Each side of a welding robot's wrist fork has an open chamber, one with a belt drive and one with a coil of wires. One cover must fit both.

- Chamber rim: flat, 10 mm wide. Its outer edge is a band round two circles, 76 mm radius at the wrist axis and 65 mm radius 189 mm nearer the elbow.
- M4 threads in the rim, angles from the line toward the elbow: at 71 mm radius from the wrist axis at 75°, 145°, 215° and 285°; at 60 mm from the second centre at −80°, 0° and 80°.
- Pulley screws stand up to 9.5 mm above the rim, wires up to 16 mm.
- The arc burns about half a metre away. Spatter and knocks against work are daily events.
- Dust and spray must stay out (IP54).
- Two per robot, 600 a year.

Spatter would burn through a formed plastic shell, and a sheet cup with this rounded outline would need welding all round. A casting gives the shape in one go, and 600 a year suit sand better than a die. I use A356, because the cover rides at the end of the arm.

The outline follows the rim. Walls of 6 mm and a 4.5 mm roof leave 19.5 mm inside, enough for the wires. The sides lean 3° so that the pattern draws, and the roof's edge is rounded so that the wrist slides off work instead of catching.

The screws stand in bosses. Their heads sit in 14 mm counterbores on 4 mm of metal, so short M4 × 12 screws reach 8 mm into the fork and their sockets stay out of the way of knocks. Outline and holes are symmetrical about the long axis, which lets the same casting fit either side. The rim is faced flat for a bead of silicone.

The part in FreeCAD (millimetres):

```python
"""Side cover. Its faced rim is at z = 0 and its roof above; x runs toward the elbow, with the wrist axis at x = -825."""

import math
import FreeCAD as App
import Part
from FreeCAD import Vector

FOREARM_LENGTH = 825
CLEAR = {3: 3.4, 4: 4.5, 5: 5.5, 6: 6.6, 8: 9, 10: 11, 12: 13.5, 16: 17.5}
STOCK = 3  # machining stock on castings


def polar(radius, angle, centre, level=0):
    return Vector(centre[0] + radius * math.cos(math.radians(angle)), centre[1] + radius * math.sin(math.radians(angle)), level)


def outline(circles, level):
    """The band laid counter-clockwise round two circles (x, y, radius), the first one toward +x."""
    (x, y, r), (s, t, q) = circles
    a = math.degrees(math.acos((q - r) / (x - s)))
    near = [polar(r, angle, (x, y), level) for angle in (-a, 0, a)]
    far = [polar(q, angle, (s, t), level) for angle in (a, 180, -a)]
    return Part.Wire([
        Part.Arc(*near).toShape(),
        Part.LineSegment(near[2], far[0]).toShape(),
        Part.Arc(*far).toShape(),
        Part.LineSegment(far[2], near[0]).toShape(),
    ])


def inset(circles, by):
    return [(u, v, r - by) for u, v, r in circles]


def cup(circles, depth, r, taper):
    """The outside of a cast cover, or its core."""
    by = (depth + STOCK) * math.tan(math.radians(taper))
    body = Part.makeLoft([outline(circles, -STOCK), outline(inset(circles, by), depth)], True, True)
    return body.makeFillet(r, [e for e in body.Edges if e.CenterOfMass.z > depth - 0.01])


J5_AXIS = (-FOREARM_LENGTH, 0)
HEAD = [(-636, 0, 65), (*J5_AXIS, 76)]
RIM = 10
SIDE_COVER_SCREWS = [polar(r - RIM / 2, a, (y, z)) for (y, z, r), angles in zip(HEAD, ((-80, 0, 80), (75, 145, 215, 285))) for a in angles]
SIDE_COVER_DEPTH, SIDE_COVER_SEAT = 24, 4  # its rim goes on with a bead of silicone


def side_cover_pattern():
    return cup(HEAD, SIDE_COVER_DEPTH, 7, 3)


def side_cover_core():
    core = cup(inset(HEAD, 6), SIDE_COVER_DEPTH - 4.5, 3, 3)
    for centre in SIDE_COVER_SCREWS:
        core = core.cut(Part.makeCone(11, 12, SIDE_COVER_DEPTH + STOCK, centre + Vector(0, 0, -STOCK)))  # bosses
    return core


def make_side_cover():
    cover = side_cover_pattern().cut(side_cover_core())
    cover = cover.cut(Part.makeBox(340, 164, 6, Vector(-736 - 340 / 2, -164 / 2, -6)))
    for centre in SIDE_COVER_SCREWS:
        cover = cover.cut(Part.makeCylinder(CLEAR[4] / 2, SIDE_COVER_DEPTH, centre))
        cover = cover.cut(Part.makeCylinder(14 / 2, SIDE_COVER_DEPTH - SIDE_COVER_SEAT, centre + Vector(0, 0, SIDE_COVER_SEAT)))
    return cover.removeSplitter()


result = make_side_cover()
Part.show(result)
```
